A truck charges through two copper bars on the outside of a plastic insulator. Behind the insulator, each bar's current has to reach a ring lug on the battery cable. Your part makes that path: 60 A for hours, on a port fused at 80 A.

Measured from the insulator's outer face, where the bar lies: the plastic is 10 mm thick, with a round hole of 14.5 mm. One M6 screw per bar runs through the middle, and clamps bar, your part, the lug and a spring washer. The joint must stay tight for years although the plastic creeps, and the air is damp. There are two in each truck, so 300 a year.

Plastic under a terminal screw creeps, the joint loosens, and it heats. So the clamped stack must be metal only. A sleeve through the insulator does that if it is longer than the plastic is thick: at 12 mm it stands out 2 mm behind, and the lug never touches the plastic.

The outside is 14 mm, an easy fit in the 14.5 mm hole, and the bore is 6.6 mm for the screw. That leaves 120 mm² of copper, so 60 A makes 0.5 A/mm² and next to no heat. The wide end faces matter more, as they carry the current into bar and lug.

It is drilled and parted off copper rod. The copper is left bare: damp air tarnishes it, but hardly where the screw presses those faces together.

The part in build123d (millimetres):

```python
"""Contact sleeve. Carries the current from a bar to its lug. It stands out of the insulator, so that the terminal screw clamps only metal."""

from build123d import *

CLEAR = {3: 3.4, 4: 4.5, 5: 5.5, 6: 6.6, 8: 9, 10: 11, 12: 13.5}
CONTACT_SLEEVE = (14, 12)


def holes(d, spots, place=Location(), depth=None):
    """Holes in the open part, through or so deep under the plane of place."""
    with Locations(*(place * Pos(*p) for p in spots)):
        Hole(d / 2, depth)


with BuildPart() as sleeve:
    with BuildSketch():
        Circle(CONTACT_SLEEVE[0] / 2)
    extrude(amount=CONTACT_SLEEVE[1])
    holes(CLEAR[6], [(0, 0)])

result = sleeve.part
```
